Three CEE 7/3 outlets at 42.5 mm pitch, pins on a 45° diagonal from upper left to lower right as seen from the front, fill 127.5 mm of a rack strip's front. Depths are from the front. The channel's lips are 1.2 mm thick, 39.2 mm apart; behind them it is 41.8 mm high. Ledges start 21.1 mm deep; their ribs start 19.3 mm deep, 34.8 mm apart inside and 37.4 mm outside. An earth clip is riveted at each well's centre, its front 20.5 mm deep, rivet head 2.8 × 0.96 mm; its 6 mm arms curl forward up to 19.9 mm from centre, tips 2.7 mm deep. The clips' earth rail, 5 mm wide, runs along the centre from 21.3 to 22.2 mm deep. Live bars, 5 mm wide, run 6.7 mm either side of centre, fronts 38.3 mm deep, and must be held back in the carrier's saddles, which stand 14.5 mm along from each well's centre on the pin's side and have 5.4 mm slots. A carrier takes two 2.5 mm screws, 45.5 mm from the middle and 13.4 mm off centre at the lower left and upper right corners, in 5.4 mm sockets ending 29.3 mm deep. Plugs push with 100 N and pull with 54 N, and a cord may tug down with 100 N. The material must pass the 125 °C ball test. 40,000 a year.

PC-ABS V0 in a high-heat grade is chosen for the ball test, which the grade has yet to pass, and injection moulding with a straight pull forms all three outlets at once.

- **Wells:** 38.5 mm across and 17.5 mm deep, with guide ribs. Their cups end 19.1 mm deep, 0.2 mm before the channel's ribs, which take the push. Shoulders behind the lips take the pull. The lower lip's edge takes a cord's tug, and shoulders and ribs its tilt.
- **Skirts:** at each cup they run on to 20.9 mm, outside the ribs, and tie the channel's walls.
- **Earth windows:** 8.2 × 7 mm at the back, running on as slots up the well's wall. The tips lie inside the wall, so no pin gets behind them.
- **Seats:** 1.4 mm high rings give the rivet heads room.
- **Collars:** 8 mm across, 25.5 mm deep, they part the live pins from the earth rail.
- **Fins:** crossed ribs end 0.2 mm before the bars and hold them when a plug is pulled.
- **Bosses:** 5.2 mm spigots with 2.1 mm pilots enter the carrier's sockets.

The model, in FreeCAD:

```python
"""Triple block."""

import FreeCAD as App
import Part
from FreeCAD import Vector
from math import cos, radians, tan

SIZE = 44.4
BODY_WALL = 1.3
REAR_WALL = 1.7  # the channel's wall at the back
LIP_W, LIP_T = 2.6, 1.2
PORT_DEPTH = 24
PORT_W = 5.8
LEDGE = PORT_DEPTH - PORT_W / 2
INSIDE = SIZE - 2 * BODY_WALL
BACK_WALL = SIZE - REAR_WALL
DRAFT, ROUND_DRAFT, SHUT_OFF, WALL, PLATE, PLAY, SEAM = 0.5, 1, 3, 1.6, 2, 0.2, 0.1
FACE_H, MODULE_H = SIZE - 2 * (LIP_W + PLAY), INSIDE - 4 * PLAY  # the channel's lips and ribs guide; the sides have room for a gate's scar
SHOULDER, SKIRT = LIP_T + PLAY, LEDGE - PLAY
CHANNEL = MODULE_H - 2 * WALL
ROOT = 0.4  # radius at the roots of ribs and bosses
GUSSET = 1.5
GUSSET_AT = 17.1
BLOCK_SKIRT = 4.5
BLOCK_HOOK = 11
PITCH = 42.5
SKEW = 45
WELL_D, WELL_DEPTH, WELL_DRAFT, PIN_PITCH, PIN_HOLE = 38.5, 17.5, 0.75, 19, 5.5
GUIDE_GAP, GUIDE_SLOT, GUIDE_DEPTH, GUIDE_RAMP = 33.5, 5.4, 3, 1.5
RUN_OUT, WINDOW_AT, WINDOW = 11, 18, (8.2, 7)
PIN_AT = PIN_PITCH / 2 * cos(radians(SKEW))
CUP_BACK = WELL_DEPTH + WALL
CUP_WALL, COLLAR_D, COLLAR_END = 1.2, 8, 25.5
BOSS_AT, BOSS_D, BOSS_END, BOSS_LEAD, BOSS_HOLE = (3, 13.4), 5.2, 29.3, 0.6, 2.1
SEAT_D, SEAT_BORE, SEAT_H = 7, 4, 1.4  # room for a rivet's head under each earth clip
JAW_T = 0.46
BAR_T = 0.91
BAR_PLAY = 0.2
RIB = 1.4
JAW_SEAT = 1.2
CARRIER_FLOOR = BACK_WALL - PLAY - WALL
POST_W = 4
SADDLE_AT = 14.5
JAW_Z = CARRIER_FLOOR - JAW_SEAT
BAR_Z = JAW_Z - JAW_T - BAR_T
X, Z = Vector(1, 0, 0), Vector(0, 0, 1)


def drafted(length, width, start, end, angle=DRAFT):
    """A rectangle extruded from z = start to z = end, narrowing by the draft."""
    height = abs(end - start)
    inset = height * tan(radians(angle))
    x, y = length / 2, width / 2
    wedge = Part.makeWedge(-x, 0, -y, inset - y, inset - x, x, height, y, y - inset, x - inset)
    return wedge.rotated(Vector(), X, 90 if end > start else -90).translated(Vector(0, 0, start))


def drafted_round(radius, start, end, angle=DRAFT):
    """A circle extruded from z = start to z = end, narrowing by the draft, with its seam along y."""
    height = abs(end - start)
    tip = radius - height * tan(radians(angle))
    cone = Part.makeCone(radius, tip, height, Vector(0, 0, start), Vector(0, 0, end - start))
    return cone.rotated(Vector(), Z, 90)


def copies(shape, places):
    """The shape at each of the places."""
    return [shape.translated(place) for place in places]


def bosses(outlets):
    """Two screw bosses at opposite corners of a block, with y downward."""
    return [Vector(side * ((outlets - 1) * PITCH / 2 + BOSS_AT[0]), -side * BOSS_AT[1], 0) for side in (-1, 1)]


def channel(length):
    """The room behind the block's face, with drafted sides and gussets in its corners."""
    half = [(GUSSET_AT, PLATE), (GUSSET_AT + GUSSET, PLATE + GUSSET), (CHANNEL / 2, SKIRT)]
    outline = half + [(-y, z) for y, z in reversed(half)]
    points = [Vector(-length, y, z) for y, z in outline + outline[:1]]
    return Part.Face(Part.makePolygon(points)).extrude(Vector(2 * length, 0, 0))


def module(length, depth=SKIRT):
    """A face between the lips, and shoulders with skirts behind them."""
    shoulders = drafted(length - SEAM, MODULE_H, SHOULDER, depth)
    face = Part.makeBox(length - SEAM, FACE_H, SHOULDER, Vector(-(length - SEAM) / 2, -FACE_H / 2, 0))
    ends = [
        edge for edge in face.Edges
        if edge.CenterOfMass.z < 0.01 and abs(edge.CenterOfMass.y) < 0.01
    ]
    return face.makeChamfer(0.3, ends).fuse(shoulders).cut(channel(length))


def well():
    """The room for a plug, with the pins along x: round, less two pairs of guide ribs with sloping tops."""
    room = drafted_round(WELL_D / 2, 0, WELL_DEPTH, WELL_DRAFT)
    room = room.makeFillet(ROOT, [edge for edge in room.Edges if edge.CenterOfMass.z > WELL_DEPTH - 0.01])
    guides = []
    for x in (-(GUIDE_GAP + 4) / 2, (GUIDE_GAP + 4) / 2):
        for y in (-(GUIDE_SLOT + 10) / 2, (GUIDE_SLOT + 10) / 2):
            guide = drafted(4, 10, WELL_DEPTH, GUIDE_DEPTH).translated(Vector(x, y, 0))
            ramps = [
                edge for edge in guide.Edges
                if edge.CenterOfMass.z < GUIDE_DEPTH + 0.01 and abs(edge.CenterOfMass.x) < GUIDE_GAP / 2 + 1
            ]
            guides.append(guide.makeChamfer(GUIDE_RAMP, ramps))
    return room.cut(guides)


def earth_windows():
    """Each earth arm rises through a window in the floor, which runs on as a slot up the well's wall."""
    window = drafted(*WINDOW, CUP_BACK, PLATE, SHUT_OFF).translated(Vector(WINDOW_AT, 0, 0))
    return [window.rotated(Vector(), Z, angle) for angle in (-SKEW, 180 - SKEW)]


outlets = 3

wells = [Vector((i - (outlets - 1) / 2) * PITCH, 0, 0) for i in range(outlets)]
pins = [place + Vector(side * PIN_AT, side * PIN_AT, 0) for place in wells for side in (-1, 1)]
saddles = [place + Vector(side * SADDLE_AT, side * PIN_AT, 0) for place in wells for side in (-1, 1)]

block = module(outlets * PITCH, depth=BLOCK_SKIRT)
# cups, which bear on the channel's ribs
cup = drafted_round(WELL_D / 2 + CUP_WALL, SHOULDER, CUP_BACK, WELL_DRAFT)
block = block.fuse(copies(cup, wells))
# a web ties them together
block = block.fuse(drafted((outlets - 1) * PITCH, RIB, SHOULDER, WELL_DEPTH))
block = block.fuse(copies(module(BLOCK_HOOK), wells))  # at each cup the skirts run on outside the channel's ribs
block = block.cut(copies(well().rotated(Vector(), Z, SKEW), wells))
run_out = Part.makeBox(RUN_OUT, SIZE, SHOULDER, Vector(-RUN_OUT / 2, -SIZE / 2, 0))
block = block.cut(copies(run_out, wells))  # each well runs out at the lips
block = block.removeSplitter()

# collars keep the pins from the earth rail
backs = copies(drafted_round(COLLAR_D / 2, CUP_BACK, COLLAR_END, ROUND_DRAFT), pins)
# seats of the earth clips
seat = Part.makeCylinder(SEAT_D / 2, SEAT_H, Vector(0, 0, CUP_BACK))
seat = seat.cut(Part.makeCylinder(SEAT_BORE / 2, SEAT_H, Vector(0, 0, CUP_BACK)))
backs += copies(seat, wells)
for size in ((RIB, POST_W), (POST_W, RIB)):  # crossed fins shut the bus bars in their saddles
    backs += copies(drafted(*size, CUP_BACK, BAR_Z - BAR_PLAY), saddles)
# screw bosses
boss_h = BOSS_END - BOSS_LEAD - CUP_BACK
backs += copies(drafted_round(BOSS_D / 2, CUP_BACK, BOSS_END - BOSS_LEAD), bosses(outlets))
lead = drafted_round(BOSS_D / 2 - boss_h * tan(radians(DRAFT)), BOSS_END - BOSS_LEAD, BOSS_END, 30)
backs += copies(lead, bosses(outlets))
block = block.fuse(backs).removeSplitter()
floors = [face for face in block.Faces if abs(face.CenterOfMass.z - CUP_BACK) < 0.01]
roots = [
    edge
    for floor in floors
    for root in floor.Wires
    if not root.isSame(floor.OuterWire)
    for edge in root.Edges
]
block = block.makeFillet(ROOT, roots)

pilot = drafted_round(BOSS_HOLE / 2, BOSS_END, CUP_BACK + PLAY)
block = block.cut(copies(pilot, bosses(outlets)))
pin_hole = drafted_round(
    PIN_HOLE / 2 + (COLLAR_END - WELL_DEPTH) * tan(radians(ROUND_DRAFT)), COLLAR_END, WELL_DEPTH, ROUND_DRAFT
)
block = block.cut(copies(pin_hole, pins))
for window in earth_windows():
    block = block.cut(copies(window, wells))

result = block.removeSplitter()
Part.show(result)
```
